A robot's harness runs flat over a drive board, is tied down, and then bends through the board's central hole into a turning tube. The hole's cut glass-fibre edge would wear the wires. A liner is needed, three per arm, 3,000 a year.

Datum: the hole's centre, on the board's upper face; the harness arrives from −x.
- Board: 1.6 thick, hole Ø20.
- Harness: two round leads side by side, up to Ø4 and Ø3, bending down at a radius of 12.6. Below, it twists up to 175° each way.
- Cable tie: 2.5 wide, through the board at x = −14.2; its legs' inner faces stand at y = ±4.4.
- The harness's socket begins at x = −15.8. Another socket begins at x = 11.3.
- Fixed parts lie 2.5 mm below the board.
- It must go on after the harness is threaded, and come off for repairs.

The wires need a smooth, slippery edge, and the piece has to open round a harness that is already in place. Acetal does both: it slides well and springs back. At 3,000 a year a small injection mould suits it.

A collar of Ø19.8 drops into the hole with 0.2 mm play and reaches 0.6 mm past the board's underside, so it covers the hole's cut edge except at its own gap. Its wall is 0.8 mm, which leaves Ø18.2 for the harness. The upper inner edge is rounded by 1 mm where the wires turn down, the lower one by 0.4 mm.

On top, a bed 1 mm thick and 8.8 mm wide runs out to x = −15.6, between the legs of the tie. The tie pulls the harness onto the bed, and that same pull holds the grommet, so it needs no clips. A 4 mm gap in the ring lets the leads in one at a time.

The model, in build123d:

```python
"""Large harness grommet."""

from dataclasses import dataclass
from build123d import *

FLANGE_T = 4  # output flange, and the seam band on its rim
CUP_FLOOR = 2
BOARD_T = 1.6
READER_POST, BOARD_POST = 5, 6
MOTOR_RING_H, OUTPUT_RING_T, RING_LIP, RING_GAP = 4, 3, 1, 0.5  # each encoder ring seats by its lip on the end of its shaft or tube
CARRIER_H = 6
STRAP_ROOM = 3.2
GROMMET_WALL, GROMMET_BED, GROMMET_OUT, GROMMET_PLAY = 0.8, 1, 0.6, 0.2  # lines the board's hole; the tie pulls the harness onto its bed
GROMMET_SPLIT = (4, 50)  # width and angle: it opens round the harness; the angle is shared with a smaller size of this piece, whose gap must clear a socket's corner
NOTCH_DEPTH = 8
NOTCH_FLOOR = 2
DOWN = (Align.CENTER, Align.CENTER, Align.MAX)


@dataclass(eq=False)
class Size:
    """One size of joint. z runs along its axis from the output face toward the cap, x along its branch."""
    name: str
    barrel: float  # outside diameter
    axis_z: float  # output face to the branch's axis
    branch: float  # joint axis to the branch's face
    top: float  # top edge of the cap
    seam: tuple  # the cap's seam: height on the axis, slant
    posts: tuple  # cap screws: radius, then (angle, length of the post) for each
    wall: float
    cap_wall: float
    branch_t: float
    branch_bore: float
    pilot: float  # of the output flange
    arm_bolts: tuple  # thread, circle, length
    gear: tuple  # frame size, outside diameter, flange thickness, length of the output ring, length
    out_bolts: tuple  # thread, circle, count, length
    first_bolt: float  # its angle on the output flange
    ports: tuple  # in the housing, over these screws: angle of the first, half its arc, width
    dowel: tuple  # in the output flange: radius, angle
    spline: tuple  # outside diameter, width
    spline_bolts: tuple
    cam_bolts: tuple
    bulkhead: float
    nose: float
    floor: float
    sleeve: float
    motor: tuple  # outside diameter, stack, end winding, air gap diameter, rotor bore, bare rim
    front_bearing: tuple
    rear_bearing: tuple
    encoder_bearing: tuple
    seal: tuple  # on the shaft
    tube_seal: tuple  # on the cable tube
    shaft_bore: float
    plate_t: float
    ties: tuple  # thread, radius, length
    tie_angles: tuple
    brake: tuple  # outside diameter, height, hub, across its flats
    stack_r: float  # circle of the brake screws and standoffs
    ring: float  # diameter of the encoder rings
    tube: tuple  # stock diameter, wall, diameter of its seats, largest interference in the flange (H7/u6), diameter of its nose
    board: tuple  # diameter, hole, cable notch from the axis, offset of the outgoing socket
    sockets: tuple  # of motor, brake and encoder on the board: x, y and the way each faces
    wires: tuple  # diameter of the power pair, the control bundle, the motor leads
    torque: tuple  # N m: lasting and peak at the joint, motor, brake
    speed: float
    idle_rpm: float  # of the motor at 48 V

    def __post_init__(self):
        self.r = self.barrel / 2
        self.bore = self.barrel - 2 * self.wall
        self.branch_d = self.barrel - 1
        self.teeth_d = 2.54 * self.gear[0]
        self.ring_top = FLANGE_T + self.gear[3]
        self.step_z = self.ring_top + self.out_bolts[0] + 1
        self.spline_top = FLANGE_T + self.gear[4]
        self.bulkhead_top = self.spline_top + self.bulkhead
        self.cam_z = self.spline_top - self.spline[1] + 0.5
        self.cup_z = self.cam_z - CUP_FLOOR - self.cam_bolts[0] - 1 - self.tube_seal[2]
        self.shaft_z = self.spline_top - 3
        self.nose_z = self.spline_top + 0.5
        self.floor_top = self.bulkhead_top + self.floor
        self.stack_z = self.floor_top + 1 + self.motor[2]
        self.plate_z = self.stack_z + self.motor[1] + self.motor[2] + 1
        self.sleeve_top = self.plate_z + 2
        self.plate_top = self.plate_z + self.plate_t
        self.brake_top = self.plate_top + self.brake[1]
        self.reader_z = self.brake_top + READER_POST
        self.reader_d = 2 * self.stack_r + 8
        self.motor_ring_z = self.reader_z - RING_GAP - MOTOR_RING_H
        self.shaft_end = self.reader_z - RING_GAP - RING_LIP
        self.carrier_z = self.reader_z + BOARD_T
        self.output_ring_z = self.carrier_z + RING_GAP
        self.encoder_bearing_z = self.output_ring_z + OUTPUT_RING_T + RING_GAP
        self.tube_end = self.encoder_bearing_z + self.encoder_bearing[2]
        self.tube_bore = self.tube[0] - 2 * self.tube[1]
        self.board_z = self.carrier_z + CARRIER_H + BOARD_POST
        self.post_top = self.top - NOTCH_DEPTH - NOTCH_FLOOR
        self.lead_r = (self.motor[0] + self.motor[3]) / 4
        self.bend = 3 * self.wires[0] + 0.6
        self.lane = (self.sleeve + self.bore) / 4  # where the harness passes the motor


LARGE_SOCKETS = ((-1.5, -36.5, 0), (-23, 11.5, 180), (19.5, 12.5, 0))
SHOULDER = Size("Shoulder", barrel=120, axis_z=66, branch=75, top=141, seam=(108.5, 22), posts=(52.5, (45, 10), (135, 40), (225, 40), (315, 10)),
                wall=4, cap_wall=2.5, branch_t=10, branch_bore=36, pilot=36, arm_bolts=(6, 52, 20),
                gear=(25, 110, 3, 22, 33), out_bolts=(4, 102, 12, 35), first_bolt=8.5, ports=(0, 0, 8.5), dowel=(26, 180),
                spline=(85, 10), spline_bolts=(4, 77, 12, 12), cam_bolts=(3, 33.5, 4, 14),
                bulkhead=6, nose=66, floor=7, sleeve=92, motor=(85, 23, 5.5, 63, 51, 2.2),
                front_bearing=(40, 52, 7), rear_bearing=(35, 47, 7), encoder_bearing=(30, 37, 4), seal=(40, 47, 4), tube_seal=(25, 40, 7),
                shaft_bore=27, plate_t=9, ties=(5, 50.5, 60), tie_angles=(15, 105, 195, 285),
                brake=(72, 14, 34, 32), stack_r=31, ring=44, tube=(28.575, 3.3, 25, 0.06, 22.5), board=(86, 20, 30.5, 0), sockets=LARGE_SOCKETS, wires=(4, 3, 4),
                torque=(140, 204, 2.4, 2.5), speed=180, idle_rpm=3600)


def grommet_outline(s):
    """A rim round the board's hole, and the bed that reaches in between the legs of the cable tie."""
    with BuildSketch() as outline:
        Circle((s.board[1] - GROMMET_PLAY) / 2 + GROMMET_WALL)
        Rectangle(s.bend + STRAP_ROOM - GROMMET_PLAY, 2 * s.wires[0] + 0.8, align=(Align.MAX, Align.CENTER))
    return outline.sketch


s = SHOULDER

collar = (s.board[1] - GROMMET_PLAY) / 2
with BuildPart() as grommet:
    extrude(grommet_outline(s), amount=GROMMET_BED)
    Cylinder(collar, BOARD_T + GROMMET_OUT, align=DOWN)
    Hole(collar - GROMMET_WALL)
    for end, radius in ((-1, GROMMET_BED), (0, GROMMET_WALL / 2)):
        fillet(grommet.faces().sort_by(Axis.Z)[end].inner_wires()[0].edges(), radius)
    with PolarLocations(collar, 1, GROMMET_SPLIT[1]):
        Box(collar, GROMMET_SPLIT[0], 4 * BOARD_T, mode=Mode.SUBTRACT)

result = grommet.part
```
